Design the ring that carries the magnetic field in the outer rotor of a four-pole, 50 Hz induction motor for a fan, 20,000 a year. It turns at 1,270 rpm round a stator 102 mm across with 24 slots, whose iron lies 56 to 96 mm from the mounting wall, with a radial air gap of 0.3 mm and a peak field of about 0.65 T in it; an aluminium cage is cast through the ring, closes over both end faces out to at least 135 mm diameter, and takes off 2.6 N m running and an estimated 6 N m at start. Fan blades begin at a radius of 92 mm and need at least 23 mm of free passage for damp air at up to 50 °C along the ring's outside, and buyers send back units that hum.

The field alternates in this ring, so it is built from 80 stamped and interlocked sheets of 0.5 mm electrical steel, which keep eddy currents small. They make up 40 mm, the stator's own length. The bore is 102.6 mm for the 0.3 mm gap and is finished after the cage is cast, so that it runs true.

Thirty round 6 mm holes on a 110.2 mm circle take the cage's bars. They stay closed toward the bore by 0.8 mm of steel, which keeps the molten aluminium out of the air gap. At start each bar passes on only 6 / 0.0551 / 30 = 3.6 N, so no key is needed.

The outside is 137 mm, which leaves the air its 23 mm. Behind the holes 10.4 mm of steel carries 0.65 × 51.3 / (2 × 10.4) = 1.6 T, so there is little to spare.

Against hum, the holes twist by 12°, one bar pitch, so a bar passes each stator tooth gradually. The outside is painted against the damp.

The model, in build123d:

```python
"""Rotor core."""

from math import cos, radians, sin
from build123d import *

ROTOR_R = 68.5
CORE_Z, CORE_L, AIR_GAP = 56, 40, 0.3
BARS, BAR_D, BAR_PCD, SKEW = 30, 6, 110.2, 12
STATOR_R = 51


def polar(r, angle):
    return r * cos(radians(angle)), r * sin(radians(angle))


def cage_bars():
    # round bars, skewed by one bar pitch
    with BuildPart() as bar:
        for share in (0, 0.5, 1):
            with BuildSketch(Plane.XY.offset(CORE_Z + share * CORE_L)), Locations(polar(BAR_PCD / 2, share * SKEW)):
                Circle(BAR_D / 2)
        loft()
    return [bar.part.rotate(Axis.Z, 360 / BARS * k) for k in range(BARS)]


stock = 0

bars = cage_bars()
with BuildPart() as core:
    with BuildSketch(Plane.XY.offset(CORE_Z)):
        Circle(ROTOR_R)
        Circle(STATOR_R + AIR_GAP - stock, mode=Mode.SUBTRACT)
    extrude(amount=CORE_L)
    add(bars, mode=Mode.SUBTRACT)

result = core.part
```
